Inside a robot's shoulder drive, one shaft joins motor, gear and angle sensor. Stations run from the front bearing's front face. That bearing is 4 x 9 x 4 mm, at 0 to 4. The wave generator, bore 6, fills 11 to 15 and is held from its front by four M2 screws on a 12 mm circle. A 17 x 23 x 4 mm bearing lies at 16.4 to 20.4, then a 0.8 mm spacer, and a 12 mm long motor rotor of 17 mm bore, bonded on. A disc magnet, 6 x 2.5 mm, ends at 34.6, read by a magnetic sensor on a board 2.4 mm beyond. The shaft turns at up to 3000 rpm with 0.28 N m peak and 23 N of thrust, in grease at the gear end. Ninety a year.

The sensor settles the material: an ordinary steel shaft would draw the magnet's field away, so I turn it from 303 stainless, which is practically non-magnetic.

The largest diameter, an 18.6 mm collar, stands between gear and motor. The gear comes on from the front and the motor's parts from behind, and both stop there. The wave generator is screwed to the collar's front face, where 0.28 N m puts only 0.28/0.006 = 47 N on four M2 screws together. The motor bearing seats on its back face.

Both bearing seats are ground in one holding, to 4.003 and 17.005 mm, for a light press fit. Behind the large one the diameter drops to 16.97 mm, so that the bearing passes freely and the rotor has room for its bond. The neck before the wave generator is 5.5 mm, so the gear slides over it and only fits closely on its own 4 mm. The magnet is glued in a 6.1 mm pocket in a 9 mm boss.

The part in build123d (millimetres):

```python
"""Rotor shaft. Runs in a bearing on each side of the wave generator, and carries the rotor and the encoder's magnet. Its seats are ground in one holding, the bearings' to k5"""

import math
from collections import namedtuple
from build123d import *

PITCH = {2: 0.4, 2.5: 0.45, 3: 0.5, 4: 0.7, 5: 0.8, 6: 1}  # ISO metric coarse
GEAR_PLAY = 0.01  # off the pilots of flexspline and wave generator
CLAMP_GAP = 0.3  # a journal or a nut stops so far short, so that what it clamps takes the load
NIP = 0.1  # left under a screwed ring, so that its screws always load what it clamps
LEAD = 0.5  # lead-in chamfer
EDGE = 0.3  # small chamfer
BRACKET_T = 12
ROLLER_B = 8
CUP_L = 11
WAVE_W = 4
WAVE_BORE = 6
WAVE_CIRCLE = 12
MOTOR_STACK = 8
MOTOR_BORE = 17
ROTOR_OVER = 2
Bearing = namedtuple("Bearing", "bore inner outer outside width")  # inner, outer: where the rings' faces end
MOTOR_BEARING = Bearing(MOTOR_BORE, 18.7, 21.3, 23, 4)  # F6703, with two rubbing seals and clearance C3
BEARING_FLANGE_T = 0.8
PILOT_BEARING = Bearing(4, 5.6, 7.6, 9, 4)  # 684
MAGNET_T = 2.5
NOSE_OUT, HOUSING_FLANGE = 10, 11
NOSE_RELIEF = 0.1  # off the nose's face, so that the retainer also clamps an output bearing of the least width that ISO 492 allows
RETAINER_NIP = NIP + NOSE_RELIEF
RETAINER_T = 3
RETAINER_SPIGOT = 2.3
RING_T = 2.5
ROTOR_NECK_D, ROTOR_COLLAR_D, ROTOR_SPACER_T, WAVE_THREAD = 5.5, 18.6, 0.8, 4
PILOT_SEAT, MOTOR_SEAT = PILOT_BEARING.bore + 0.003, MOTOR_BEARING.bore + 0.005  # the middle of k5 (ISO 286): the inner rings are pressed on
MAGNET_BOSS_D, MAGNET_POCKET = 9, 6.1
ROTOR_PLAY = 0.03
WALL_GAP = 2.2
STATOR_BODY_L = 13
SENSOR_GAP = 2.4  # board to magnet
AT_HOUSING = NOSE_RELIEF - NOSE_OUT
AT_RETAINER = AT_HOUSING - RETAINER_NIP - RETAINER_T
AT_ROLLER = AT_RETAINER + RETAINER_T + RETAINER_SPIGOT
AT_RING = AT_ROLLER + ROLLER_B
AT_CUP = AT_RING + RING_T + CLAMP_GAP
AT_PILOT = AT_CUP - PILOT_BEARING.width
AT_CUP_END = AT_CUP + CUP_L
AT_WAVE = AT_CUP_END - WAVE_W
AT_HOLDER = AT_CUP_END + WALL_GAP
AT_BEARING = AT_HOLDER - BEARING_FLANGE_T
AT_SPACER = AT_BEARING + MOTOR_BEARING.width
AT_STACK = AT_SPACER + ROTOR_SPACER_T + ROTOR_OVER
AT_ROTOR_END = AT_STACK + MOTOR_STACK + ROTOR_OVER
AT_FLANGE = BRACKET_T + HOUSING_FLANGE
AT_BOARD = AT_FLANGE + STATOR_BODY_L
AT_MAGNET = AT_BOARD - SENSOR_GAP - MAGNET_T
FLIP = Rot(180, 0, 0)


def turned(point, degrees):
    c, s = math.cos(math.radians(degrees)), math.sin(math.radians(degrees))
    return (point[0] * c - point[1] * s, point[0] * s + point[1] * c)


def circle_of(diameter, count, first=0):
    return [turned((diameter / 2, 0), first + k * 360 / count) for k in range(count)]


WAVE_HOLES = circle_of(WAVE_CIRCLE, 4)


def drill_depth(size, thread):
    """How deep a blind thread is drilled at full diameter."""
    return thread + 1.6 * PITCH[size]


def tapped(size, thread):
    """A blind tapped hole, down from the current locations."""
    CounterBoreHole((size - PITCH[size]) / 2, size / 2, thread, drill_depth(size, thread))


def half_section(*corners):
    """Half of a turned piece in the XZ plane, from corners (diameter, z) or (diameter, z, chamfer)."""
    points = [Vector(c[0] / 2, c[1]) for c in corners]
    outline = []
    for k, (corner, p) in enumerate(zip(corners, points)):
        sides = (points[k - 1], points[(k + 1) % len(points)])
        outline += [p + (q - p).normalized() * corner[2] for q in sides] if len(corner) > 2 else [p]
    return Plane.XZ * Face(Wire.make_polygon(outline))


neck, wave, collar, bearing, rotor, boss, floor = [z - AT_PILOT for z in (AT_CUP, AT_WAVE, AT_CUP_END, AT_BEARING, AT_SPACER, AT_ROTOR_END, AT_MAGNET)]
pilot, seat, end = WAVE_BORE - GEAR_PLAY, MOTOR_BORE - ROTOR_PLAY, floor + MAGNET_T
with BuildPart() as shaft:
    revolve(half_section((0, 0), (PILOT_SEAT, 0, EDGE), (PILOT_SEAT, neck), (ROTOR_NECK_D, neck), (ROTOR_NECK_D, wave - LEAD), (pilot, wave), (pilot, collar),
                         (ROTOR_COLLAR_D, collar), (ROTOR_COLLAR_D, bearing), (MOTOR_SEAT, bearing), (MOTOR_SEAT, rotor), (seat, rotor), (seat, boss, LEAD),
                         (MAGNET_BOSS_D, boss), (MAGNET_BOSS_D, end, EDGE), (MAGNET_POCKET, end), (MAGNET_POCKET, floor), (0, floor)), Axis.Z)
    with Locations(*[Pos(*p, collar) * FLIP for p in WAVE_HOLES]):
        tapped(2, WAVE_THREAD)

result = shaft.part
```
